Behind the radiator of a silenced generator, hot air leaves through the roof and the end wall. One side panel of the canopy there needs a sound-absorbing lining.

- Measure from the canopy's end corner along the panel, and heights from the ground.
- The panel is 681 mm long. Its foot is at 300 mm, and nuts for the roof stand inside it at 1,170 mm.
- Hinge nuts, 9 mm across, stand at 662 mm.
- A crossbar 100 mm wide and 40 mm deep ends against the panel, centred at 204 mm, with its top at 940 mm. It is lowered in after the panel is lined, and is as long as the canopy is wide inside.
- On the crossbar lies the exhaust silencer, 256 mm across with its jacket and centred at 1,095 mm. Its end faces the panel.
- The air reaches 65 °C. Rain falls in through the roof and runs down past the panel's foot.
- One per set, 400 a year.

The lining should cover as much steel as it can without meeting the crossbar, the silencer's heat or the rain at the foot. It is one piece of 25 mm foam, laser-cut from sheet and glued to the panel.

It runs from 28 to 651 mm along the panel and from 340 to 1,150 mm in height. The far edge clears the hinge nuts by 6.5 mm, and the top stays below the roof's nuts. The bottom stops 40 mm above the panel's foot, so the foam does not stand in draining water.

A notch 260 mm wide is cut from the top edge down to 885 mm. It is open upward because the crossbar spans the full width between the panels and comes down from above; a closed window would bar its way. It ends 15 mm below the bar.

The bar alone would need little more than 100 mm. The extra width also takes away all foam that would directly face the silencer's end, at the cost of some bare steel.

The part in OpenSCAD (millimetres):

```openscad
// Plain panel lining. y = 0 is the canopy's end corner, and the panel runs from it toward -y; z is the height from the ground, and x = 0 the glued face.

$fn = 96;

FOAM_EPS = 0.01;
SKIN = 1.9;
FOAM = 25;
LENGTH = 2400;
BASE_H = 300;
END_Y = LENGTH / 2;
HEAD_Z = 1150;
BAY = 557;
POST_Y = -115;
POST_W = 154;
FRONT_HINGE_Y = POST_Y + POST_W / 2 + BAY;
LONG_PANEL = END_Y - FRONT_HINGE_Y;
SILENCER_Y = 996;
CROSSBAR_TOP = 940;

module rect(u0, u1, v0, v1) {
    translate([u0, v0])
        square([u1 - u0, v1 - v0]);
}

module wall_patch(length) {
    rect(SKIN + FOAM + 1, length - 30, BASE_H + 40, HEAD_Z);
}

module crossbar_patch() {
    rect(END_Y - SILENCER_Y - 130, END_Y - SILENCER_Y + 130, CROSSBAR_TOP - 55, HEAD_Z + FOAM_EPS);
}

rotate([90, 0, 90])
    linear_extrude(FOAM)
        mirror([1, 0])
            difference() {
                wall_patch(LONG_PANEL);
                crossbar_patch();
            }
```
